A feed roller is a steel tube with a hub in each end, which joins it to its shaft. Positions are from the tube's end, outward.

- Tube: 62 mm bore, 4 mm wall, mild steel; the hub is welded in.
- Shaft: 25 mm, with a key 8 × 7 × 22 mm, centred 1.5 mm outward, 3 mm of it standing above the shaft.
- Side plate: from 3 to 13 mm outward, with a 48 mm hole that the hub turns in.
- Bearing ring: starts 14.5 mm outward on the lower roller, 25.5 mm on the upper one.
- The roller must not creep along the shaft, and nothing may stand out where the hub passes the plate.
- Torque: 105 N·m per hub in a jam.
- 2,400 a year, four per machine.

S235 is chosen because the hub is welded to a mild steel tube. It is turned from 63 mm bar as a disc with a boss.

The disc is 61.7 mm across, an easy fit in the tube, and 8 mm thick. It sits 3 mm inside the tube's end, which leaves a corner for the weld. The 44 mm boss clears the side plate's hole by 2 mm all round and stops 0.5 mm short of the nearer bearing ring. That makes the hub 25 mm long and covers the whole key.

In a jam the key presses with 105 / 0.0125 = 8,400 N on 14 × 3 mm, or 200 MPa. This is near the steel's yield, so both hubs must share the torque.

Bore and keyway are finished after welding, since heat would distort them. An M6 thread over the key takes a set screw that sits below the boss's surface.

CAD program (CadQuery, mm):

```python
"""Roller hub. Z = 0 is the disc's inner face, 11 mm inside the tube's end; +Z points outward."""

import cadquery as cq

SHAFT_D = 25
TUBE_D = 70
TUBE_T = 4
HUB_L = 25
HUB_DISC = 8
HUB_BOSS = 44
HUB_PLAY = 0.3
HUB_SET = 17
KEYS = {20: (6, 6, 3.5, 12.8), 25: (8, 7, 4, 15.8), 28: (8, 7, 4, 17.3)}
KEY_PLAY = 0.08  # hub keyways are D10


def keyway(bore, screw_z, screw, hub):
    """A bore along Z with its keyway toward +X, and the thread for a set screw over the key."""
    width, _, _, roof = KEYS[bore]
    slot = cq.Workplane("XY").box(roof, width + KEY_PLAY, 200, centered=(False, True, True))
    thread = (
        cq.Workplane("YZ", origin=(roof, 0, screw_z))
        .circle(screw / 2)
        .extrude(hub / 2 - roof + 1)
    )
    return cq.Workplane("XY").circle(bore / 2).extrude(100, both=True).union(slot).union(thread)


hub = (
    cq.Workplane("XY")
    .circle((TUBE_D - HUB_PLAY) / 2 - TUBE_T)
    .extrude(HUB_DISC)
    .union(cq.Workplane("XY").circle(HUB_BOSS / 2).extrude(HUB_L))
    .faces(">Z")
    .edges()
    .chamfer(0.5)
    .cut(keyway(SHAFT_D, HUB_SET, 6, HUB_BOSS))
)

result = hub
```
